The drill's ratchet needs a cover that also guides and holds its thumb stud; 8,000 a year. It turns with the carrier inside it, a cylinder of 15.85 mm diameter and 38 mm length. Datum: the carrier's centre, with the stud at 0 degrees.

The 3.5 mm stud stands out to 11.8 mm from the axis and slides ±4.5 mm along it, in five settings 2.25 mm apart. The user must see which one is set, and the stud must stop at both ends. Round the stud lies a sprung plate, 24 x 7.2 mm, pressed outward with 5 to 6 N; it has a cross ridge 0.56 mm high with 28 degree flanks.

At 140 degrees the carrier has a flat pocket, 12.5 mm long, 2.5 wide and 0.7 deep, to hold the casing against turning and sliding. A 2.5 x 16 mm pin is pressed through the carrier at ±90 degrees, after the casing is on.

The frame allows 13 mm radius. Dusty, sometimes damp.

I make it a thin sleeve of S235, turned, milled and nickel-plated: 18 mm outside, 15.9 mm bore, 38 mm long. The stud then stands 2.8 mm proud for the thumb.

A slot of 12.6 x 4.1 mm stops the stud at both ends of its travel. Five cross notches in it mark the settings. Inside are five turned vee grooves at 2.25 mm pitch. They meet in points, so the plate's ridge can't rest between two settings. They are 0.6 mm deep and leave 0.45 mm of the 1.05 mm wall.

For fastening, a tab of 11.5 x 2.2 mm is cut free on three sides and bent inward by 14 degrees into the carrier's pocket. Its edge sinks in about 0.5 mm, so no screw or extra piece is needed. Mild steel takes this bend. Two 3.5 mm holes at ±90 degrees let the pin in, and let it be driven out again.

The model, in CadQuery:

```python
"""Casing."""

from math import sqrt
import cadquery as cq

CASING_D = 18
CASING_BORE = 15.9
CASING_L = 38
TAB_L, TAB_W, TAB_GAP, TAB_ANGLE, TAB_BEND = 11.5, 2.2, 0.15, 140, 14  # the lanced tab, round from the stud
ACCESS_D = 3.5
STEP, MODES = 2.25, ["plain", "left", "right", "double", "lock"]
STUD_D = 3.5
NOTCH_W = 1.5
NOTCH_L = 5.6
DETENT_DEPTH = 0.6  # five vee grooves in the casing's bore, which meet in points
SLOT_W = STUD_D + 0.6
TRAVEL = STEP * (len(MODES) - 1)
SLOT_L = TRAVEL + STUD_D + 0.1
detent_grooves = [(CASING_BORE + 2 * DETENT_DEPTH * (k % 2), (k - len(MODES)) * STEP / 2) for k in range(2 * len(MODES) + 1)]


def solid(outside):
    """An outline, closed along the axis."""
    return [(0, outside[0][1]), *outside] + [(0, outside[-1][1])] * (outside[-1][0] > 0)


def make_casing_blank():
    outline = solid([(CASING_BORE, -CASING_L / 2), *detent_grooves, (CASING_BORE, CASING_L / 2)])
    bore = (
        cq.Workplane("ZX")
        .polyline([(d / 2, x) for d, x in outline])
        .close()
        .revolve(360, (0, 0, 0), (0, 1, 0))
    )
    # the stud's slot, with a notch to mark each mode
    slot = cq.Workplane("XY").slot2D(SLOT_L, SLOT_W).extrude(CASING_D)
    notches = (
        cq.Workplane("XY")
        .rarray(STEP, 1, len(MODES), 1)
        .slot2D(NOTCH_L, NOTCH_W, 90)
        .extrude(CASING_D)
    )
    access = cq.Workplane("XZ").circle(ACCESS_D / 2).extrude((CASING_D + 1) / 2, both=True)
    return (
        cq.Workplane("XY")
        .cylinder(CASING_L, CASING_D / 2)
        .rotate((0, 0, 0), (0, 1, 0), 90)
        .cut(bore)
        .cut(slot.union(notches))
        .cut(access)
    )


blank = make_casing_blank()
seat = cq.Workplane("XY").transformed(rotate=(-TAB_ANGLE, 0, 0))
tab = blank.intersect(seat.box(TAB_L, TAB_W, CASING_D, centered=(True, True, False)))
root = seat.plane.toWorldCoords((0, -TAB_W / 2, sqrt(CASING_D**2 - TAB_W**2) / 2))
window = seat.center(0, TAB_GAP / 2).box(
    TAB_L + 2 * TAB_GAP, TAB_W + TAB_GAP, CASING_D, centered=(True, True, False)
)

result = blank.cut(window).union(tab.rotate(root, root + cq.Vector(1, 0, 0), -TAB_BEND))
```
